A folding propeller must be fixed to a plain 5 mm motor shaft that stands 13 mm out of the motor, and this adapter does it, passing on 0.29 N m and 14 N of thrust toward the motor at 11,000 rpm. Measured aft from the motor's end face, it passes through a drive cone whose bore narrows from 9.6 mm at 4 mm to 8.0 at 12 and then runs straight to 22, and through the propeller's yoke from 22 to 32, with a 6.03 mm bore and, in its front 4 mm, a keyway 6.3 mm wide. A washer and an M6 lock nut follow, up to 41 mm, and an M3 screw must hold a spinner that rests on the adapter's end at 42; there is no room for a spanner in front of the yoke, and 4,000 are needed a year.

The shaft has no flat, so friction must carry the torque: 0.29 N m at a radius of 2.5 mm is 116 N, or about 770 N of squeeze at a friction of 0.15. A slit taper gives that. It narrows from 10 to 7.6 mm over 12 mm, so the nut has to pull with only about 200 N for that squeeze, and the thrust pushes the cone further on.

The slit is 0.8 mm wide and 11 mm long, as deep as the shaft reaches. Two flats, 6.2 mm apart, sit in the yoke's keyway, so a hand on the yoke holds the adapter while the nut turns. The rear is an M6 stud with an M3 thread 7.5 mm deep in its end. That leaves under 1 mm of wall between the two threads, which is why I choose 7075-T6. It is turned from bar, and slit and flats are milled.

The model, in build123d:

```python
"""Collet. The nut draws its slit taper into the drive cone, which shuts it on the motor's shaft.
Its flats key it to the yoke, by which it is held while the nut is turned.
Z runs aft, and z = 0 is the middle of the yoke, 27 mm aft of the motor's end face."""

from build123d import *

SHAFT_D = 5
COLLET_Z, COLLET_CONE, COLLET_NECK, COLLET_END = -25, ((10, 0), (7.6, 12)), 23, 15
COLLET_BORE = 12
COLLET_SLIT = (0.8, 11)
COLLET_TAPPED = 7.5
STUD_D = 6
COLLET_FLATS, FLATS_Z = 6.2, -7  # across the flats on its neck, and where they begin
UP = (Align.CENTER, Align.CENTER, Align.MIN)


def collet_cone(z):
    """Radius of the taper at z."""
    (d0, _), (d1, long) = COLLET_CONE
    return (d0 + (d1 - d0) * (z - COLLET_Z) / long) / 2


TAPER_END = COLLET_Z + COLLET_CONE[1][1]
COLLET_OUTSIDE = [(collet_cone(COLLET_Z), COLLET_Z), (collet_cone(TAPER_END), TAPER_END), (collet_cone(TAPER_END), COLLET_Z + COLLET_NECK - 0.8),
                  (STUD_D / 2, COLLET_Z + COLLET_NECK), (STUD_D / 2, COLLET_END - 0.6), (STUD_D / 2 - 0.6, COLLET_END)]

with BuildPart() as collet:
    with BuildSketch(Plane.XZ):
        Polygon((0, COLLET_Z), *COLLET_OUTSIDE, (0, COLLET_END), align=None)
    revolve(axis=Axis.Z)
    with Locations(Plane((0, 0, COLLET_Z), z_dir=(0, 0, -1))):
        CounterSinkHole(SHAFT_D / 2, SHAFT_D / 2 + 0.3, COLLET_BORE - 0.5, 90)
        Hole(SHAFT_D / 2 - 0.1, COLLET_BORE + 0.2)  # the drill goes deeper than the reamer
    with Locations((0, 0, COLLET_END)):
        CounterSinkHole(1.5, 1.8, COLLET_TAPPED, 90)  # M3, for the spinner's screw
        Hole(1.25, COLLET_TAPPED + 2)
    with Locations((0, 0, COLLET_Z)):
        Box(COLLET_SLIT[0], 20, COLLET_SLIT[1], align=UP, mode=Mode.SUBTRACT)
    with Locations((0, 0, FLATS_Z)), PolarLocations(COLLET_FLATS / 2, 2, 90):
        Box(5, 20, COLLET_NECK, align=(Align.MIN, Align.CENTER, Align.MIN), mode=Mode.SUBTRACT)

result = collet.part
```
